A robot's load deck stands 29.5 mm above a 2.5 mm plate, on four tubes that all lie behind the deck's centre. One more support at the front keeps the deck from tipping forwards, pressing down with up to 250 N. The plate has a 20.5 mm hole at this place. The deck above has an M6 threaded insert on the same centre line, behind a 2 mm skin, and can take 12 mm of screw. The support is fixed to the deck first and then lowered with it onto the plate, with nothing reachable from underneath afterwards. A scanner's 85 mm opening in the plate begins 22 mm in front of the centre line. Indoors; 300 a year.

The load only presses down, so the pillar needs a fixing at the deck and merely a location in the plate. It is turned in one piece from 6061 aluminium.

A 20 mm spigot, 2.5 mm long, drops into the plate's hole with 0.5 mm of play and ends flush with the underside. Its chamfer helps it find the hole as the deck comes down. The 42 mm body is 29.5 mm high, the same as the gap, and its edge stays 1 mm behind the scanner's opening.

A 12 mm bore runs up from below to a 6 mm web with a 6.6 mm hole. An M6 × 20 cap screw, with its 10 mm head inside the bore, passes the web and the 2 mm skin and leaves 12 mm in the insert. At 250 N the stress in the aluminium is negligible; the seats and the screw set the sizes.

The model, in build123d:

```python
"""Front pillar."""

from build123d import *

CLEAR = {3: 3.4, 4: 4.5, 5: 5.5, 6: 6.6}  # clearance holes
LEAD_IN = 0.5
MIDDLE_T = 2.5
SLOT_H = 29.5
TUBE_D = 42
PILLAR_SPIGOT, PILLAR_BORE, PILLAR_WEB = 20, 12, 6


def chamfered(profile):
    """A turned outline as (diameter, z); a third number chamfers that corner."""
    points = []
    for k, (d, z, *size) in enumerate(profile):
        for near in (profile[k - 1], profile[(k + 1) % len(profile)]) if size else ():
            way = Vector((near[0] - d) / 2, near[1] - z).normalized() * size[0]
            points.append((d + 2 * way.X, z + way.Y))
        points += [] if size else [(d, z)]
    return points


def half_section(profile):
    with BuildSketch(Plane.XZ) as section:
        with BuildLine():
            Polyline(*[(d / 2, z) for d, z in chamfered(profile)], close=True)
        make_face()
    return section.sketch


PILLAR_PROFILE = [(PILLAR_BORE, -MIDDLE_T), (PILLAR_SPIGOT, -MIDDLE_T, LEAD_IN), (PILLAR_SPIGOT, 0), (TUBE_D, 0, LEAD_IN), (TUBE_D, SLOT_H, LEAD_IN),
                  (CLEAR[6], SLOT_H), (CLEAR[6], SLOT_H - PILLAR_WEB), (PILLAR_BORE, SLOT_H - PILLAR_WEB)]

with BuildPart() as pillar:
    revolve(half_section(PILLAR_PROFILE))

result = pillar.part
```
